This arm carries a sprung side roller that steadies a powered stilt indoors; 10 are needed a year. Measured in the level stance from its pivot, x toward the roller's axle at 107 and y up, it swings 3 degrees up and 2 down on an 8 mm screw in a bush 10 across and 8 long, in a gap of 9.5, while a fixed 8 mm screw at (40, -1.7) ends the droop, a spring 10 across pushes with 42 N at (14.7, 16.4), sloping 19.5 degrees down toward the roller, and at full rise a fixed boss 26 long meets it at (51.6, 11.8), sloping 2.5 degrees, after a rubber buffer of 14 x 9, 6 high. The roller's holder is fixed to the outer face by an M5 screw at (68, -8) and 4 mm dowels at (56, 0) and (71, 0), and may bring 800 N upward.

At full rise 800 N on the roller presses the boss with 800 x 104 / 51 = 1.6 kN, so the arm meets it with a broad flat land and not with a screw. A notch in the land, 5 deep, holds the buffer 1 mm proud, so rubber touches first. Where this notch and the stop screw's slot leave about 11 mm of metal in the arm's depth, it bends by up to 50 N m, or about 86 MPa in 9.3 mm plate. I choose 7075-T6, which leaves a good margin for the notch's corners.

The plate's 9.3 mm leaves 0.2 mm of play in the gap. The eye has a radius of 9, which leaves 4 mm round the bush. A curved slot, 8.2 wide, runs on the fixed screw. Its upper end stops the droop, and its other end has a degree to spare, so the screw never takes the rider's weight.

The spring bears on a flat seat with an M3 thread for the peg that centres it. Outline, slot and the holes through the plate are milled from one side. The M3 thread goes in through the arm's edge, square to the seat, and the bore's second lead-in is cut from the other face, so the arm is clamped three times.

The part in CadQuery (millimetres):

```python
"""Arm right."""

import math
import cadquery as cq

PITCH = {3: 0.5, 4: 0.7, 5: 0.8, 6: 1.0, 10: 1.5}  # ISO metric coarse
DOWEL_PRESS = 0.02
WHEEL_D = 100
PIVOT_Z = 2
PIVOT_R = 9
ARM_L = 107
ARM_MID = -16
ARM_RISE, ARM_DROOP = 3, 2  # degrees from a level stance: room for 12 degrees of pitch, and a sideways lean ends near 6
PIVOT_L = 12
PIVOT_SUNK = 2
ARM_PLAY = 0.2
BUSH_D = 10
BUSH_LEAD_IN = 0.3
SHIM_T = 1
SHIM_SUNK = 0.5
ARM_T = PIVOT_L - PIVOT_SUNK - (SHIM_T - SHIM_SUNK) - ARM_PLAY
ARM_HEEL, ARM_CREST = (78, -17), 74
STOP_R = 40
STOP_SLOT = 8.2
STOP_SPARE = 1
LAND_AT = (51, 14)
LAND_L = 30
NOTCH_L = 19
NOTCH_DEPTH = 5
SPRING_FOOT = (14, 17)
SPRING_ANGLE = -17
SEAT_W = 14
HOLDER_SCREW = (68, -8)
HOLDER_DOWEL_X = (56, 71)
HOLDER_DOWEL_D = 4
ROLLER_D = (54, 40)
ARM_LEVEL = [math.degrees(math.asin(((d - WHEEL_D) / 2 - PIVOT_Z) / ARM_L)) for d in ROLLER_D]
STANCES = [cq.Location((0, 0, 0), (0, 0, 1), ARM_MID - level) for level in ARM_LEVEL]  # turn an arm's seat, slot and land to suit its rollers, so that the fixed screw, boss and spring seat are alike for both roller sizes
SEAT = cq.Location((*SPRING_FOOT, 0), (0, 0, 1), SPRING_ANGLE)  # x along the spring, into the arm
LANDS = [stance * cq.Location((*LAND_AT, 0)) for stance in STANCES]


def tapped(place, d, depth):
    """Blind thread along z of the place, drilled three pitches deeper than it is tapped."""
    drilled = cq.Workplane(cq.Plane(place)).circle((d - PITCH[d]) / 2).extrude(depth + 3 * PITCH[d])
    return cq.Workplane(cq.Plane(place)).circle(d / 2).extrude(depth).union(drilled)


def round_corners(body, points, radius):
    edges = [body.edges("|Z").edges(cq.selectors.NearestToPointSelector((x, y, 0))).val() for x, y in points]
    return body.newObject(edges).fillet(radius)


def flat_point(place, x, y):
    return (place * cq.Location((x, y, 0))).toTuple()[0][:2]


def polar(radius, angle):
    return radius * math.cos(math.radians(angle)), radius * math.sin(math.radians(angle))


u = 0

stance, seat, land = STANCES[u], STANCES[u] * SEAT, LANDS[u]
drop = (SPRING_FOOT[1] - PIVOT_R) / math.cos(math.radians(SPRING_ANGLE))
root, crest, hollow = flat_point(seat, 0, -drop), flat_point(stance, ARM_CREST, LAND_AT[1]), flat_point(land, -LAND_L / 2, 0)

arm = (
    cq.Workplane("XY")
    .workplane(offset=-ARM_T / 2)
    .moveTo(0, -PIVOT_R)
    .lineTo(*ARM_HEEL)
    .lineTo(*crest)
    .lineTo(*hollow)
    .lineTo(*flat_point(seat, 0, SEAT_W / 2))
    .lineTo(*root)
    .lineTo(*flat_point(stance, 0, PIVOT_R))
    .threePointArc((-PIVOT_R, 0), (0, -PIVOT_R))
    .close()
    .extrude(ARM_T)
)
arm = round_corners(arm, [ARM_HEEL, crest, hollow], 4)
arm = round_corners(arm, [root], 2.2)

notch = cq.Workplane(cq.Plane(land)).box(NOTCH_L, 2 * NOTCH_DEPTH, ARM_T).edges("|Z").fillet(2.2)

low = ARM_MID - ARM_LEVEL[u] - ARM_RISE - STOP_SPARE
high = low + STOP_SPARE + ARM_RISE + ARM_DROOP
inner, outer = STOP_R - STOP_SLOT / 2, STOP_R + STOP_SLOT / 2
stop_slot = (
    cq.Workplane("XY")
    .moveTo(*polar(outer, low))
    .threePointArc(polar(outer, (low + high) / 2), polar(outer, high))
    .tangentArcPoint(polar(inner, high), relative=False)
    .threePointArc(polar(inner, (low + high) / 2), polar(inner, low))
    .tangentArcPoint(polar(outer, low), relative=False)
    .close()
    .extrude(ARM_T / 2, both=True)
)

arm = (
    arm.cut(notch)
    .cut(stop_slot)
    .faces(">Z")
    .workplane(origin=(0, 0, ARM_T / 2))
    .hole(BUSH_D)
    .edges("%CIRCLE")
    .edges(cq.selectors.BoxSelector((-6, -6, -ARM_T), (6, 6, ARM_T), boundingbox=True))
    .chamfer(BUSH_LEAD_IN)
    .pushPoints([HOLDER_SCREW])
    .hole(5)
    .pushPoints([(x, 0) for x in HOLDER_DOWEL_X])
    .hole(HOLDER_DOWEL_D - DOWEL_PRESS)
    .cut(tapped(seat * cq.Location((0, 0, 0), (0, 1, 0), 90), 3, 9))
)

result = arm
```
